The aft-looking camera of our underwater vehicle hangs under the deck and needs a block between the two.

Measure from the deck's underside, at the middle of the clip. The camera's axis is 41 mm below and runs fore and aft. Its body is 35 mm across there. The plain length reaches 36 mm toward the lens and 34 mm toward the tail; beyond that it thickens to about 42 mm. One worm-drive clip, with a band 12 x 0.7 mm, holds camera and block together and passes between block and deck. The deck has two 5.5 mm holes on the camera's line, 14 mm before and behind the clip's middle. Their screws come from above and reach 12 mm below the deck.

The camera weighs about 0.3 kg and gets knocked. Salt water. One per vehicle, twelve a year.

The weight is trifling, so the clip and the two screws set the shape. It is a polypropylene block, 42 mm long, 42 wide and 31 high, milled with a round seat of 17.5 mm radius. The seat is 7.5 mm deep and wraps about 110° of the camera, enough to keep it from rolling out sideways while the clip is tightened.

A groove 13 mm wide and 1 mm deep crosses the face that meets the deck. The 0.7 mm band lies in it, so the block still seats flat and the clip cannot creep along. The M5 threads lie on the centre line, one on each side of the groove, with 5 mm of plastic between. There the block is 23.5 mm thick, so the screws' tips stay 11.5 mm short of the camera. At 42 mm the block fits within the plain part of the body.

The part in build123d (millimetres):

```python
"""Camera saddle, drawn upside down: the face on z = 0 meets the deck, and z points down from there. y runs fore and aft."""

import math
from build123d import *

CAMERA_R = 17.5
CLIP_W = 12
SADDLE_L = 42
SADDLE_PITCH = 28
SEAT_DEPTH = 7.5
CAMERA_SADDLE = (CAMERA_R, 21, 41)
LOW, HIGH = (Align.CENTER, Align.CENTER, Align.MIN), (Align.CENTER, Align.CENTER, Align.MAX)


def both_sides(half):
    return [*half, *[(-x, *rest) for x, *rest in reversed(half)]]


def outline(corners, plane=Plane.XY):
    """A face through corners (u, v) or (u, v, radius)."""
    spots, arcs, ends = [Vector(*c[:2]) for c in corners], [], []
    for k, (corner, here) in enumerate(zip(corners, spots)):
        back, on = (spots[k - 1] - here).normalized(), (spots[(k + 1) % len(spots)] - here).normalized()
        radius, half = corner[2] if len(corner) > 2 else 0, math.radians(back.get_angle(on)) / 2
        reach = radius / math.tan(half)
        ends.append((here + back * reach, here + on * reach))
        arcs.append([Edge.make_three_point_arc(ends[k][0], here + (back + on).normalized() * (radius / math.sin(half) - radius), ends[k][1])] if radius else [])
    face = Face(Wire([edge for k in range(len(spots)) for edge in (Edge.make_line(ends[k - 1][1], ends[k][0]), *arcs[k])]))
    return plane * (face if face.normal_at().Z > 0 else -face)


def pockets(spots, d, z, depth):
    """Flat-bottomed round holes from the level z: upward, or downward if depth is negative."""
    with Locations(*[(x, y, z) for x, y in spots]):
        Cylinder(d / 2, abs(depth), align=LOW if depth > 0 else HIGH, mode=Mode.SUBTRACT)


def bar_plan(half_width, ys, nose):
    return outline(both_sides([(half_width, ys[0], nose), (half_width, ys[1], 0)]))


def seated_bar(half_width, ys, height, seat_r, axis_z, screws, nose=0):
    """A bar on z = 0 with a round seat along y, and M5 threads right through. nose: the radius on its forward corners."""
    extrude(bar_plan(half_width, ys, nose), height)
    with Locations(Location((0, sum(ys) / 2, axis_z), (90, 0, 0))):
        Cylinder(seat_r, ys[1] - ys[0], mode=Mode.SUBTRACT)
    pockets(screws, 5, 0, height)


STRAP_GROOVE = (CLIP_W + 1, 1)


def saddle_bar(seat_r, half_width, axis_z):
    return half_width, (-SADDLE_L / 2, SADDLE_L / 2), axis_z - seat_r + SEAT_DEPTH, seat_r, axis_z, [(0, s * SADDLE_PITCH / 2) for s in (-1, 1)]


with BuildPart() as saddle:
    seated_bar(*saddle_bar(*CAMERA_SADDLE))
    Box(100, *STRAP_GROOVE, align=LOW, mode=Mode.SUBTRACT)

result = saddle.part
```
